- One of three equal slabs of fins that pass heat between room air and refrigerant tubes in a wall air conditioner: 2.2 kW over the three.
- Datum: lower edge of the slab, on the face towards the fan.
- Tubes: eight, 6.35 mm when threaded in, then expanded to 6.6. Heights 5.25 to 78.75 in steps of 10.5, alternately 6.35 and 19.05 mm from the fan face.
- Length between the steel end plates: 610.4 mm.
- The next slab begins 85 mm up; the fan rotor passes 5 mm from the fan face.
- Air at about 1 m/s; water condenses and runs down the fins.
- 600,000 slabs a year.

The tubes alone have far too little surface, so I thread them through 436 aluminium fins, 0.15 mm thick at 1.4 mm pitch. Each fin is 25.4 x 84 mm. Both sides together give 436 × 2 × 1,854 mm² = 1.6 m² a slab, with 1.25 mm between fins for air and water.

At this volume the fins are stamped from strip in a progressive die, which also draws a collar round each hole. The collars are as tall as the pitch, so stacked fins space themselves.

The collar's bore is 6.52 mm. The tube slides in with 0.17 mm of play, and expansion to 6.6 mm leaves 0.08 mm of grip, which carries the heat across without solder. Plain rectangles waste no strip between fins, and 84 mm stops 1 mm short of the next slab.

The model, in CadQuery:

```python
"""Fin stack."""

import cadquery as cq

TUBE_PITCH = 21
ROW_PITCH = 12.7
SLAB_TUBES = 8
FIN_T, FIN_PITCH, FINS = 0.15, 1.4, 436
COLLAR_D = 6.52
SLAB_W, SLAB_L, STACK = 2 * ROW_PITCH, SLAB_TUBES * TUBE_PITCH / 2, FINS * FIN_PITCH
FIN_HOLES = [(-ROW_PITCH * (0.5 + k % 2), TUBE_PITCH * (k + 0.5) / 2) for k in range(SLAB_TUBES)]

bore = COLLAR_D / 2
fin = (
    cq.Workplane("XY")
    .moveTo(-SLAB_W, 0)
    .rect(SLAB_W, SLAB_L, centered=False)
    .pushPoints(FIN_HOLES)
    .circle(bore + FIN_T / 2)
    .extrude(FIN_T)
)
fins = (
    cq.Workplane("XY")
    .pushPoints([(0, 0, k * FIN_PITCH) for k in range(FINS)])
    .eachpoint(lambda loc: fin.val().moved(loc))
)
stack = (  # the collars of all fins, end to end
    cq.Workplane("XY")
    .pushPoints(FIN_HOLES)
    .circle(bore + FIN_T)
    .circle(bore)
    .extrude(STACK)
    .union(fins)
)

result = stack
```
